A control board sits under a tank and hoses full of disinfectant. Keep drips off it, and off the power connector beside it.

Measure from the middle of four level pads, which take 2.9 mm screws at 74 mm to either side and 52 mm fore and aft. The board is 120 wide and 90 long, centred 12 mm behind that point. Its leads rise to 42 mm above the pads. The connector is 61 wide and reaches 62 mm forward. Pump feet begin 82 mm out on each side, and the tank's wall is 77 mm ahead. Leads arrive from behind in two bundles, 89 mm out on either side. The board is plugged in first, so your part must then go in from behind, between the bundles. The board gives off some heat. We build 2,000 a year.

The board needs a roof and open ends: leads come in at the rear, and warm air has to leave. That makes a tunnel, which one sheet and four bends can form without welding.

Inside it is 128 mm wide and 46 high, so the board has 4 mm on each side and the leads 4 mm above. Its length of 130 mm reaches 3 mm past the connector and 8 mm past the board.

The feet turn outward and end 80 mm from the middle. They clear the pumps by 2 mm, and the hood passes between the lead bundles. Drips run down the sides and fall outside the board. Four 3.4 mm holes take the screws.

Stainless 304, 1 mm thick, needs no coating that disinfectant could lift at the cut edges.

The part in build123d (millimetres):

```python
"""Drip hood. Its feet lie on z = 0; the tunnel runs along x."""

from build123d import *

CLEAR = {3: 3.4, 4: 4.5, 5: 5.5, 6: 6.6, 8: 8.4, 10: 10.5, 2.9: 3.3, 3.5: 4, 4.2: 4.8}
HOOD_D = 130
HOOD_SPAN = 128
HOOD_L = 160
HOOD_H = 46
HOOD_T = 1
HOOD_BEND_R = 1.5
HOOD_HOLES = (104, 148)
SIDES = (1, -1)


def grid(pitches, x=0, y=0):
    return [(x + i * pitches[0] / 2, y + k * pitches[1] / 2) for i in SIDES for k in SIDES]


class Round(BasePartObject):
    """A plain cylinder between two heights."""

    def __init__(self, d, z0, z1, mode=Mode.ADD):
        super().__init__(Solid.make_cylinder(d / 2, abs(z1 - z0), Plane((0, 0, min(z0, z1)))), mode=mode)


class Bore(Round):
    def __init__(self, d, z0, z1):
        super().__init__(d, z0, z1, Mode.SUBTRACT)


def hat(length, span, height, t, radius):
    """The section of a hat-shaped bracket in the YZ plane: feet on z = 0, span and height inside."""
    with BuildSketch(Plane.YZ) as profile:
        with BuildLine():
            leg = (span + t) / 2
            FilletPolyline((-length / 2, t / 2), (-leg, t / 2), (-leg, height + t / 2), (leg, height + t / 2), (leg, t / 2), (length / 2, t / 2), radius=radius + t / 2)
        trace(line_width=t)
    return profile.sketch


with BuildPart() as hood:
    extrude(hat(HOOD_L, HOOD_SPAN, HOOD_H, HOOD_T, HOOD_BEND_R), amount=HOOD_D / 2, both=True)
    with Locations(*grid(HOOD_HOLES)):
        Bore(CLEAR[3], 0, HOOD_T)

result = hood.part
```
